This plug opens, shuts and vents one station of a vacuum filter. It turns without grease in a 316 seat that tapers 1 in 4, is 9.7 mm across at the flow axis and widens towards the lever.

Depths from the flow axis, positive towards the lever: the seat's floor is at -5.7 mm, and at 5.2 mm it meets an 11 mm bore. Ports of 4 mm lie at top and bottom. A 1 mm vent hole enters from the right, 2.6 mm above the plug's axis.

The spindle drives it with a flat tang 3 mm thick and 10.4 mm wide, from depth 6.8 to 3.8, upright when open. A spring pushes with 50 N.

Seen from the lever, it turns 90 degrees to the left to shut. At about 65 degrees the top port must join the vent with the bottom port closed. At both ends the vent is closed. Allow for wear and for heating to 121 °C. 3,000 a year.

Running dry against steel and sealing at low load suggests solid PTFE. The plug is sawn from rod, slotted and drilled, and its taper is turned last so that the seal face is clean.

The cone runs from depth -4.5 mm to a 10.8 mm head, leaving 1.2 mm behind it for wear. The spring's 50 N over 34 mm² of projected cone gives about 1.5 MPa. Heated by 100 K the plug grows about 0.1 mm across, and the taper lets it back out by some 0.4 mm instead of jamming.

The 4 mm cross hole has left both ports after 49 degrees. A pocket 0.8 mm deep and 2.5 mm wide sits 103 degrees clockwise from the top. At 65 degrees of turn it lies between top port and vent and bridges them.

The slot is 2.96 mm wide, a light press on the tang, and keeps 1.6 mm of PTFE above the cross hole.

The model, in build123d:

```python
"""Valve plug."""

from build123d import *

FLOW_D = 4
CONE_D, CONE_TAPER, CONE_BACK = 9.7, 0.25, 4.5  # seat and plug, taper 1 in 4: the plug backs out as it grows in the autoclave
HEAD_D = 10.8
HEAD_TO = 6.8
TANG_W = 3
TANG_L = 3
SLOT_GAP, SLOT_DEPTH = TANG_W - 0.04, TANG_L + 0.2
POCKET_ANGLE, POCKET_D, POCKET_W, POCKET_DEPTH = 103, 12, 2.5, 0.8
POCKET_OFF = (CONE_D + POCKET_D) / 2 - POCKET_DEPTH
DOWN = (Align.CENTER, Align.CENTER, Align.MAX)


def cone(*depths):
    """Points, as (radius, depth), on the valve's taper."""
    return [((CONE_D + CONE_TAPER * depth) / 2, depth) for depth in depths]


def cone_depth(d):
    """Where the valve's taper has that diameter."""
    return (d - CONE_D) / CONE_TAPER


def section(points, plane=Plane.XZ):
    """Half section, as (radius, height), of a body about the plane's upright axis."""
    with BuildSketch(plane) as half:
        Polygon(*points, align=None)
    return half.sketch


def plug_outside():
    """Outline of the plug, from its head to its narrow end."""
    return [(HEAD_D / 2, HEAD_TO), *cone(cone_depth(HEAD_D), -CONE_BACK)]


with BuildPart() as plug:
    revolve(section([(0, HEAD_TO), *plug_outside(), (0, -CONE_BACK)]), Axis.Z)
    Cylinder(FLOW_D / 2, 2 * HEAD_D, rotation=(90, 0, 0), mode=Mode.SUBTRACT)
    with Locations((0, 0, HEAD_TO)):
        Box(SLOT_GAP, 2 * HEAD_D, SLOT_DEPTH, align=DOWN, mode=Mode.SUBTRACT)
    with PolarLocations(POCKET_OFF, 1, 90 - POCKET_ANGLE):
        Cylinder(POCKET_D / 2, POCKET_W, mode=Mode.SUBTRACT)

result = plug.part
```
